Inside a soldering machine's cabinet a shelf carries the electrics above a soldering station. Datum: the middle of the cabinet's front, y to the rear, heights from the shelf's top.

The cabinet is 187 wide inside, from y 1.5 to a rear cover at 193. Its side walls are painted steel, and earthed. M4 screws with serrated lock washers under their heads come in through both side walls at y 66 and 158, 11 down. The shelf goes in from behind, ready wired, through side flanges that leave a gap from 24 below to 6 above its top.

It carries a 24 V supply (M3 threads at 31/90.5 and 31/145.5), a driver (M3 threads at −63/90 and −63/160), a terminal rail screwed down from above at −46/132 and −16/132, and an M12 cord gland at −31/182. Together they weigh under 0.5 kg. The station ends 25 below. Bare metal must be earthed. 400 a year.

Half a kilo is no load, so the shelf needs only to be stiff enough to handle and easy to slide in. I cut it from 1.5 galvanised sheet and bend a flange down along each side. The zinc needs no paint, so the metal stays bare for earthing. The walls' paint would keep the earth from it, so the earth comes through the side screws: their serrated washers cut through the paint to the steel.

The flanges are 18 deep, which passes the gap and stays 7 above the station. Across them the shelf is 186.2, so there is 0.8 of play between the walls, and the side screws draw it up. They go into M4 clinch nuts in the flanges, since nobody can hold a nut in there.

The supply and driver have their own threads and are screwed from below through plain holes. The terminal rail is screwed from above, so it gets M3 clinch nuts. The plate runs from y 4 to 192 and clears the front and the cover.

The part in build123d (millimetres):

```python
"""Shelf."""

import math
from typing import NamedTuple
from build123d import *

UP = (0, 0, 1)
DOWN = (0, 0, -1)
ORIGIN = (0, 0, 0)
CLEARANCE = {3: 3.4, 4: 4.5, 5: 5.5, 6: 6.6}
COUNTERBORE = {3: 6.5, 4: 8, 5: 9.5, 6: 11}
CLINCH_HOLE = {3: 4.2, 4: 5.4}
DRILL_POINT, LEAD_IN = 140, 0.4


class Bore(NamedTuple):
    """A hole from its mouth along a way. A blind one ends in the drill's point unless it is flat."""
    at: tuple
    along: tuple
    d: float
    depth: float
    through: bool = True
    tap: int = 0
    tap_depth: float = 0
    seat_d: float = 0
    seat_depth: float = 0
    ream: bool = False
    flat: bool = False
    sink_d: float = 0
    sink_angle: float = 90


def plain(d, spots, along, depth, **more):
    return [Bore(spot, along, d, depth, **more) for spot in spots]


def clear(m, spots, along, depth, sunk=0):
    return plain(CLEARANCE[m], spots, along, depth, seat_d=COUNTERBORE[m] if sunk else 0, seat_depth=sunk)


SHEET = 1.5
LIP = 18
LIP_HOLE = 11
BEND_R = SHEET  # every sheet is bent to a radius of its thickness
SET_BACK = SHEET + BEND_R
CABINET_W = 190
SHELF_SCREW_YS = (66, 158)
SHELF_FRONT = 4
SHELF_REAR = 192
SHELF_PLAY = 0.8
SHELF_W = CABINET_W - 2 * SHEET - SHELF_PLAY
CORD_HOLE = (-31, 182)
SUPPLY = (31, 118)
SUPPLY_HOLE_YS = (-27.5, 27.5)
DRIVER = (-63, 125)
DRIVER_HOLE_YS = (-35, 35)
TERMINALS = (-31, 132)
TERMINAL_HOLE_XS = (-15, 15)
SHELF_SCREWS = clear(3, [(SUPPLY[0], SUPPLY[1] + y, -SHEET) for y in SUPPLY_HOLE_YS] + [(DRIVER[0], DRIVER[1] + y, -SHEET) for y in DRIVER_HOLE_YS], UP, SHEET)
SHELF_RAIL_NUTS = plain(CLINCH_HOLE[3], [(TERMINALS[0] + x, TERMINALS[1], 0) for x in TERMINAL_HOLE_XS], DOWN, SHEET)
SHELF_NUTS = [bore for side in (-1, 1) for bore in
              plain(CLINCH_HOLE[4], [(side * SHELF_W / 2, y, -LIP_HOLE) for y in SHELF_SCREW_YS], (-side, 0, 0), SHEET)]
GLAND_D = 12


def block(xs, ys, zs, mode=Mode.ADD):
    """A box between two limits on each axis."""
    with Locations((min(xs), min(ys), min(zs))):
        Box(abs(xs[1] - xs[0]), abs(ys[1] - ys[0]), abs(zs[1] - zs[0]), align=Align.MIN, mode=mode)


def spin(outline, start=ORIGIN, along=UP, mode=Mode.ADD):
    """Revolves (diameter, distance) points about a line."""
    points = [(0, outline[0][1]), *((d / 2, z) for d, z in outline if d), (0, outline[-1][1])]
    frame = Plane(origin=start, z_dir=along)
    with BuildSketch(Plane(origin=start, x_dir=frame.x_dir, z_dir=-frame.y_dir)) as half:
        Polygon(*points, align=None)
    revolve(half.sketch, Axis(start, along), mode=mode)


def drill(bores):
    """Cuts a list of holes, with their counterbores, threads and lead-ins."""
    for bore in bores:
        if bore.tap and bore.through:
            steps = [(bore.tap, 0), (bore.tap, bore.depth)]
        elif bore.tap or bore.seat_d:
            wide, deep = bore.tap or bore.seat_d, bore.tap_depth or bore.seat_depth
            steps = [(wide, 0), (wide, deep), (bore.d, deep), (bore.d, bore.depth)]
        elif bore.sink_d:
            steps = [(bore.sink_d, 0), (bore.d, (bore.sink_d - bore.d) / 2 / math.tan(math.radians(bore.sink_angle / 2))), (bore.d, bore.depth)]
        elif bore.ream:
            steps = [(bore.d + 2 * LEAD_IN, 0), (bore.d, LEAD_IN), (bore.d, bore.depth)]
        else:
            steps = [(bore.d, 0), (bore.d, bore.depth)]
        if not bore.through and not bore.flat:
            steps.append((0, bore.depth + bore.d / 2 / math.tan(math.radians(DRILL_POINT / 2))))
        spin(steps, bore.at, bore.along, Mode.SUBTRACT)


def flange(start, end, out, up, height, sheet=SHEET):
    """A square bend and its leg. It begins at an edge of the sheet's outer face, runs on along out, and turns to up."""
    run = Vector(end) - Vector(start)
    with BuildSketch(Plane(origin=start, x_dir=out, z_dir=Vector(out).cross(Vector(up)))) as section:
        with Locations((0, 2 * sheet)):
            Circle(2 * sheet)
            Circle(sheet, mode=Mode.SUBTRACT)
        Rectangle(2 * sheet, 2 * sheet, align=Align.MIN, mode=Mode.INTERSECT)
        with Locations((sheet, 2 * sheet)):
            Rectangle(sheet, height - 2 * sheet, align=Align.MIN)
    extrude(section.sketch, run.length, dir=run.normalized())


half = SHELF_W / 2 - SET_BACK
with BuildPart() as shelf:
    block((-half, half), (SHELF_FRONT, SHELF_REAR), (-SHEET, 0))
    for side in (-1, 1):
        flange((side * half, SHELF_FRONT, 0), (side * half, SHELF_REAR, 0), (side, 0, 0), DOWN, LIP)
    drill(SHELF_NUTS + SHELF_SCREWS + SHELF_RAIL_NUTS + plain(GLAND_D + 0.3, [(*CORD_HOLE, 0)], DOWN, SHEET))

result = shelf.part
```
